The base of a 560 kg robot arm stands still in an oily press shop; 2,000 are needed a year. Heights run from its underside and plan sizes from the turning axis: the plate below takes four M20 screws on 460 × 445 mm and two 12 mm dowels at ±253 mm, while a reducer's fixed carrier, 290 mm in diameter, sits at 217 mm with twelve M16 threads facing down on a 236 mm circle, round an 80 mm cable tube. The reducer's case turns above 228 mm, 345 mm wide, and widens to 400 mm at 255 mm; a connector plate closes a 256 × 140 mm opening 380 mm to the rear, centred 108 mm up. In front, a 25 × 50 mm stop lever pivots 78 mm up and leans 18° each way; a crash presses it on its support with 121 kN, and a shoulder crash tilts the base with 28 kN m.

The piece must be hollow for cables, stiff in tilting, and tough where the lever strikes. Ductile iron, sand cast round one core, gives all three in one body.

- A bell with 12 mm walls narrows from 228 to 206 mm radius and runs down into a 550 × 535 mm foot. The foot is 18 mm thick, with 38 mm pads under the screws. The arm turns, so the tilting moment is worst across a diagonal, where the screws stand 640 mm apart: it pulls the M20 on the lifted corner with about 28 / 0.64 = 44 kN.
- The M16 screws go in from inside, so the roof thickens to 39 mm under their heads.
- The lever lies in a V-shaped pocket milled into a 200 mm wide boss. Its walls flare past a lip 80 mm from the pivot, over which the lever can bend.
- The ring round the reducer would collect oil, so two 12 mm holes drain it outward.
- One dowel hole is a slot, so the foot isn't located twice.

The model, in CadQuery:

```python
"""Base."""

import math
import cadquery as cq

UP = cq.Plane.XY()
ALONG = cq.Plane.ZX()
CENTRE = [(0, 0)]


def polar(radius, angle, about=(0, 0)):
    return about[0] + radius * math.cos(math.radians(angle)), about[1] + radius * math.sin(math.radians(angle))


def circle(d, count, first=0, about=(0, 0)):
    return [polar(d / 2, first + k * 360 / count, about) for k in range(count)]


def corners(wide, long, about=(0, 0)):
    return [(about[0] + a * wide / 2, about[1] + b * long / 2) for a, b in ((1, 1), (-1, 1), (-1, -1), (1, -1))]


STOCK = 3
LEAD_IN = 0.8
PIN_PLAY, PIN_FLOAT = 0.02, 1  # of a dowel in its slot: across, and along it each way
FACE_GROOVE = (2.7, 1.55)  # wide and deep: squeezes a 2 mm cord by 22%
NOTCH, NOTCH_ANGLE = (5, 3, 7), 30
FOOT_SIZE, FOOT_T, FOOT_PAD = (550, 535), 18, 38
BASE_R, BASE_TOP, BASE_WALL = (228, 206), 252, 12
REAR_BOX, REAR_FACE, WINDOW = (320, 212), -380, (256, 140, 108)  # wide, high; station; window's size and height
J1_PILOT = 345
J1_CARRIER = 290
J1_SEAT = 217
TUBE_D = 80
STOP_BOSS, STOP_FLOOR, STOP_FACE = (200, 173), 256, 282  # wide and high; stations
STOP_PIVOT, STOP_SWING, STOP_PIN, STOP_PLAY = 78, 18, (25, 50, 20), 0.5  # the pin: diameter, length, and the end that is pressed into the plate up to its shoulder
STOP_WIDE = 50
STOP_WAIST = 110
STOP_LIP, STOP_FLARE, STOP_MOUTH = 80, 24, 40  # the lip from the pivot; the flare's angle, and the width of its cut
STOP_PLATE = (130, 186, 10)
STOP_PLATE_AT = (STOP_BOSS[1] - 70, 0)
STOP_BOLTS = corners(90, 152, STOP_PLATE_AT)
STOP_WALL = STOP_SWING - 0.25
STOP_THROATS = {s: polar(-STOP_MOUTH / 2, s * (STOP_WALL + STOP_FLARE + 90), polar(STOP_WIDE / 2 + STOP_PLAY, s * (STOP_WALL + 90), polar(STOP_LIP, s * STOP_WALL, (STOP_PIVOT, 0)))) for s in (-1, 1)}
FOOT_BOLTS = corners(460, 445)
J1_CARRIER_BOLTS = circle(236, 12)  # from inside the base
FOOT_DOWELS, J1_CARRIER_DOWEL = [(253, 0), (-253, 0)], polar(118, 15)
TUBE_BOLTS = circle(100, 4, 45)
BASE_BACK = cq.Plane((0, REAR_FACE, WINDOW[2]), (1, 0, 0), (0, -1, 0))
PANEL_BOLTS = [*corners(280, 110), *corners(140, 166)]
BOX_FLOOR = 13
TONGUE_BOLTS = [(0, -250), (0, -290)]
BASE_ROOF, GUTTER, BASE_EARTH = J1_SEAT - 18, J1_SEAT + 7, polar(165, 250)
RIB_X, RIB_FACE = (-114, 114), 216
RIB_HOLES = [(z, x) for x in RIB_X for z in (60, 120)]
ROOF_HOLES = circle(324, 4, 20)
J1_OUTLET, J1_OUTLET_FACE = cq.Plane((0, 0, J1_SEAT - 9), (0, 0, 1), (*polar(1, -15), 0)), 211  # the old grease leaves under the reducer
J1_PASSAGE = polar(118, -15)


def figure(points):
    """A closed outline through (u, v) or (u, v, corner radius)."""
    ends = [p[:2] for p in points]
    outline = cq.Sketch().polygon([*ends, ends[0]])
    for r, z, radius in (p for p in points if len(p) == 3):
        outline = outline.reset().vertices(cq.selectors.NearestToPointSelector((r, z, 0))).fillet(radius)
    return outline.reset()


def spin(points, frame=UP):
    """Revolves an outline of (radius, station) about the frame's axis."""
    return cq.Workplane(cq.Plane(frame.origin, frame.xDir, -frame.yDir)).placeSketch(figure(points)).revolve(360, (0, 0, 0), (0, 1, 0))


def oblong(wide, long, radius, at=(0, 0)):
    return cq.Sketch().push([at]).rect(wide, long).reset().vertices().fillet(radius).reset()


def prism(sketch, frame, start, end, draft=0):
    """Extrudes a sketch between two stations, narrowing by the draft."""
    return cq.Workplane(frame).workplane(offset=start).placeSketch(sketch).extrude(end - start, taper=draft)


def track(frame, a, b, d, start, end, draft=0):
    """What a cutter sweeps from point to point."""
    angle = math.degrees(math.atan2(b[1] - a[1], b[0] - a[0]))
    return (
        cq.Workplane(frame).workplane(offset=start)
        .pushPoints([((a[0] + b[0]) / 2, (a[1] + b[1]) / 2)])
        .slot2D(math.dist(a, b) + d, d, angle)
        .extrude(end - start, taper=draft)
    )


def drill(frame, points, d, top, bottom):
    """Round holes or pockets from station top to station bottom."""
    mouth = top + math.copysign(0.5, top - bottom)
    return cq.Workplane(frame).workplane(offset=mouth).pushPoints(points).circle(d / 2).extrude(bottom - mouth)


def tap(frame, points, d, top, bottom, pitch=1):
    """Threaded holes, with the core drilled two pitches deeper."""
    end = bottom - math.copysign(2 * pitch, top - bottom)
    return drill(frame, points, d, top, bottom).union(drill(frame, points, d - pitch, top, end))


def fit(d, top, bottom):
    """An H7 seat with its lead-in."""
    r = d / 2
    return spin([(0, top + 0.5), (r + LEAD_IN + 0.5, top + 0.5), (r, top - LEAD_IN), (r, bottom), (0, bottom)])


def ring_groove(bore, at=(0, 0)):
    """A groove for an O-ring in the carrier's seat."""
    d = bore + 2
    return (
        cq.Workplane("XY").workplane(offset=J1_SEAT - FACE_GROOVE[1])
        .pushPoints([at])
        .circle((d + FACE_GROOVE[0]) / 2)
        .circle((d - FACE_GROOVE[0]) / 2)
        .extrude(FACE_GROOVE[1] + 0.5)
    )


def blend(body, feature, radius):
    """Joins a feature to the body and fillets the edges along which they meet."""
    old = cq.Compound.makeCompound(body.edges().vals() + feature.edges().vals())
    return (
        body.union(feature)
        .edges()
        .filter(lambda e: old.distance(cq.Vertex.makeVertex(*e.positionAt(0.4).toTuple())) > 0.01)
        .fillet(radius)
    )


def base_skin():
    rear = prism(oblong(REAR_BOX[0], 290, 14, (0, REAR_FACE - 6 + 145)), UP, -STOCK, REAR_BOX[1], 1.1).faces(">Z").edges().fillet(7)
    ribs = prism(oblong(2 * RIB_X[1] + 40, 70, 12, (0, RIB_FACE - 35)), UP, -STOCK, 145, 1.1).faces(">Z").edges().fillet(7)
    boss = prism(oblong(STOP_BOSS[0], 130, 12, (0, STOP_FACE + 5.5 - 65)), UP, -STOCK, STOP_BOSS[1], 1.1)
    drum = spin(
        [(0, -STOCK), (BASE_R[0], -STOCK), (BASE_R[0] - 9.5, 120, 10000), (BASE_R[1], BASE_TOP, 8), (J1_PILOT / 2 + 8, BASE_TOP, 3), (J1_PILOT / 2 + 6, GUTTER, 3), (0, GUTTER)],
        cq.Plane((0, 0, 0), (-1, 0, 0), (0, 0, 1)),
    )
    skin = blend(rear.union(ribs).union(boss), drum, 6)
    skin = blend(skin, prism(oblong(*FOOT_SIZE, 45), UP, -STOCK, FOOT_T, 3), 3)
    for x, y in FOOT_BOLTS:
        skin = skin.union(track(UP, (x, y), (0.55 * x, (0.55 if y > 0 else 0.75) * y), 84, 0, FOOT_PAD + STOCK, 6))
    return skin.cut(cq.Workplane(BASE_BACK).rect(400, 400).extrude(10))


def base_room():
    inner, roof = [r - BASE_WALL for r in BASE_R], BASE_ROOF
    return (
        prism(oblong(REAR_BOX[0] - 30, REAR_BOX[1] - 28, 14, (0, -3)), BASE_BACK, -20, -250)
        .cut(cq.Workplane("XY").circle(J1_CARRIER / 2 + 10).extrude(BASE_TOP))
        .union(spin([(0, -30), (inner[0] - 2, -30), (inner[0], -STOCK), (inner[1] + 4, roof, 16), (146, roof, 8), (138, roof - 24, 8), (98, roof - 24, 8), (90, roof, 8), (36, roof), (34, 260), (0, 260)]))
        .union(prism(oblong(STOP_BOSS[0] - 30, 100, 16, (0, STOP_FLOOR - 27 - 50)), UP, -30, STOP_BOSS[1] - 23))
        .union(prism(oblong(*WINDOW[:2], 20), BASE_BACK, 40, -30))
    )


base = base_skin().cut(base_room())

# the foot
base = (
    base.cut(cq.Workplane("XY").rect(900, 900).extrude(-STOCK - 0.5))
    .cut(track(UP, (BASE_R[0] - 30, 60), (FOOT_SIZE[0] / 2 + 5, 60), 5, -0.5, 2))  # lets condensation out under the foot
    .cut(drill(UP, TONGUE_BOLTS, 11, 0, 7))
    .cut(drill(UP, TONGUE_BOLTS, 6.6, 7, BOX_FLOOR + 1))
    .cut(drill(UP, FOOT_DOWELS[:1], 12, 0, FOOT_T + 2))
    .cut(track(UP, polar(-PIN_FLOAT, 0, FOOT_DOWELS[1]), polar(PIN_FLOAT, 0, FOOT_DOWELS[1]), 12 + PIN_PLAY, -0.5, FOOT_T + 2))
    .cut(drill(UP, FOOT_BOLTS, 48, FOOT_PAD + STOCK + 1, FOOT_PAD))
    .cut(drill(UP, FOOT_BOLTS, 24, FOOT_PAD, -1))
)

# the seat of the J1 carrier
wide, deep, long = NOTCH
rim = BASE_R[1] - 4
base = (
    base.cut(drill(UP, J1_CARRIER_BOLTS, 26, J1_SEAT - 43, J1_SEAT - 39))
    .cut(drill(UP, J1_CARRIER_BOLTS, 17.5, J1_SEAT - 39, J1_SEAT + 1))
    .cut(tap(UP, [BASE_EARTH], 6, BASE_ROOF, BASE_ROOF + 10))
    .cut(fit(J1_CARRIER, GUTTER, J1_SEAT))
    .cut(fit(TUBE_D, J1_SEAT, J1_SEAT - 22))
    .cut(track(UP, polar(-PIN_FLOAT, 15, J1_CARRIER_DOWEL), polar(PIN_FLOAT, 15, J1_CARRIER_DOWEL), 10 + PIN_PLAY, J1_SEAT + 0.5, J1_SEAT - 10.5))
    .cut(track(UP, polar(rim - long + wide / 2, NOTCH_ANGLE), polar(rim + wide, NOTCH_ANGLE), wide, BASE_TOP + 0.5, BASE_TOP - deep))
    .cut(ring_groove(200))
    .cut(ring_groove(85))
    .cut(ring_groove(14, J1_PASSAGE))
    .cut(tap(UP, TUBE_BOLTS, 6, J1_SEAT, J1_SEAT - 10))
)

# ribs, roof and rear panel
base = (
    base.cut(drill(ALONG, RIB_HOLES, 8.5, RIB_FACE, 160))
    .cut(drill(UP, ROOF_HOLES, 8.5, GUTTER, BASE_ROOF - 2))
    .cut(tap(ALONG, RIB_HOLES, 10, RIB_FACE, RIB_FACE - 10))
    .cut(tap(UP, ROOF_HOLES, 10, GUTTER, GUTTER - 10))
    .cut(tap(BASE_BACK, PANEL_BOLTS, 6, 0, -14))
)

# drains and the grease outlet
for a in (55, 235):
    base = base.cut(drill(cq.Plane((0, 0, GUTTER + 6.5), (0, 0, 1), (*polar(1, a), 0)), CENTRE, 12, BASE_R[1] + 4, J1_PILOT / 2))
base = (
    base.cut(tap(J1_OUTLET, CENTRE, 10, J1_OUTLET_FACE, J1_OUTLET_FACE - 10))
    .cut(drill(J1_OUTLET, CENTRE, 8.5, J1_OUTLET_FACE - 10, 110))
    .cut(drill(UP, [J1_PASSAGE], 8, J1_SEAT, J1_SEAT - 10))
)

# the stop
base = base.cut(cq.Workplane("ZX").workplane(offset=STOP_FACE).rect(500, 500).extrude(6.5))
for side in (-1, 1, 0):
    base = base.cut(track(ALONG, (STOP_PIVOT, 0), polar(STOP_WAIST + 10, side * STOP_WALL, (STOP_PIVOT, 0)), STOP_WIDE + 2 * STOP_PLAY - 10 * (not side), STOP_FACE + 0.5, STOP_FLOOR))
for side, at in STOP_THROATS.items():
    base = base.cut(track(ALONG, at, polar(STOP_MOUTH, side * (STOP_WALL + STOP_FLARE), at), STOP_MOUTH, STOP_FACE + 0.5, STOP_FLOOR))
pin_r, pin_end = STOP_PIN[0] / 2, STOP_FACE + STOP_PLATE[2] - STOP_PIN[1]
base = (
    base.cut(spin(
        [(0, STOP_FLOOR + 0.5), (pin_r, STOP_FLOOR + 0.5), (pin_r, pin_end), (pin_r - 0.04, pin_end - 1), (0, pin_end - 1)],
        cq.Plane((0, 0, STOP_PIVOT), (0, 0, 1), (0, 1, 0)),
    ))
    .cut(tap(ALONG, STOP_BOLTS, 12, STOP_FACE, STOP_FACE - 24, 1.75))
)

result = base
```
